- Carries a gear wheel at its foot and a propeller collar at its top, in a toy quadcopter.
- Datum: underside of the lower bush, z = 0.
- Two oiled bronze bushes with 2.0 mm bores fill z = 0 to 2 and 19 to 21. The shaft goes in from below, with the wheel already on.
- Wheel: hub 2.5 mm long, bore 1.94 mm, at z = −2.8 to −0.3. It needs a positive stop.
- Collar: lower face at z = 21.3. Its bore is 1.96 mm for the first 1.7 mm, then 1.78 mm up to a blind end at z = 27.2.
- Below the wheel is an open 4.7 mm hole.
- Peak torque 8 mN m, up to 5,700 rpm, crash knocks at the propeller.
- 400,000 a year.

With 400,000 a year and a simple round form, cold heading from wire beats turning. Stainless 304 needs no plating that could alter the fit.

The body is 1.96 mm, which leaves 0.04 mm of play in the bushes. A head 2.8 mm across and 0.6 mm thick forms the wheel's stop. From there the shaft is 30 mm long, so its tip meets the blind end of the collar's bore and sets the end float without a gauge.

Both ends are knurled to carry torque into plastic hubs. Each knurl has 12 straight crests, 0.04 mm above the blank, with roots as far below it. The lower one's crests measure 2.04 mm and would jam in the lower bush, so it ends 2.2 mm above the head, 0.3 mm inside the wheel's hub. They stand 0.05 mm deep in the hub over a length of 1.9 mm, so peak torque presses on it with 8 / (1 × 12 × 0.05 × 1.9) = 7 MPa, little for a gear plastic. The upper knurl has to pass two 2.0 mm bores and the wheel's bore of 1.94 mm, as the wheel goes on over it. On the full body its crests would be 0.1 mm too large for the wheel, so the last 4.5 mm step down to 1.8 mm before knurling, and the crests come to 1.88 mm. Peak shear there, at the 1.72 mm roots, is 16 × 8 / (π × 1.72³) = 8 MPa, so torque does not govern. The step and the tip have 0.3 mm lead-ins.

The part in CadQuery (millimetres):

```python
"""Rotor shaft."""

import math
import cadquery as cq

BUSH_BORE = 2
SHAFT_D, SHAFT_L, SHAFT_HEAD = BUSH_BORE - 0.04, 30, (2.8, 0.6)  # the length counts from the head, which carries the gear
SPIGOT_D, SPIGOT_L = 1.8, 4.5  # the shaft's top is stepped, so that its knurl passes the bushes
LEAD_IN = 0.3
GEAR_HUB_L = 2.5  # the lower knurl ends inside the wheel's hub, clear of the bush
KNURL_H, KNURL_CRESTS = 0.04, 12  # the crests stand this far above the blank, and the roots lie as far below


def turned(*points):
    """A solid of revolution about z from its (r, z) outline."""
    return cq.Workplane("XZ").polyline(points).close().revolve(360, (0, 0, 0), (0, 1, 0))


def shaft_profile():
    r, tip, step, head, under = SHAFT_D / 2, SPIGOT_D / 2, SHAFT_L - SPIGOT_L, SHAFT_HEAD[0] / 2, -SHAFT_HEAD[1]
    return [(0, under), (head - 0.2, under), (head, under + 0.2), (head, 0), (r, 0), (r, step - LEAD_IN), (tip, step), (tip, SHAFT_L - LEAD_IN), (tip - LEAD_IN, SHAFT_L), (0, SHAFT_L)]


def knurl(d, low, high):
    """A straight knurl between two heights, on a blank d across."""
    points = []
    for k in range(2 * KNURL_CRESTS):
        r, angle = d / 2 + KNURL_H * (-1) ** k, math.pi / KNURL_CRESTS * k
        points.append((r * math.cos(angle), r * math.sin(angle)))
    return cq.Workplane("XY", origin=(0, 0, low)).polyline(points).close().extrude(high - low)


def make_rotor_shaft():
    """z = 0 is the head's upper face, 2.8 mm below the underside of the lower bush. Both ends are knurled."""
    shaft = turned(*shaft_profile())
    for d, low, high in ((SHAFT_D, LEAD_IN, GEAR_HUB_L - LEAD_IN), (SPIGOT_D, SHAFT_L - SPIGOT_L + LEAD_IN, SHAFT_L - LEAD_IN)):
        # the knurl takes the place of the plain blank
        blank = cq.Workplane("XY", origin=(0, 0, low)).circle(d).extrude(high - low)
        shaft = shaft.cut(blank).union(knurl(d, low, high))
    return shaft


result = make_rotor_shaft()
```
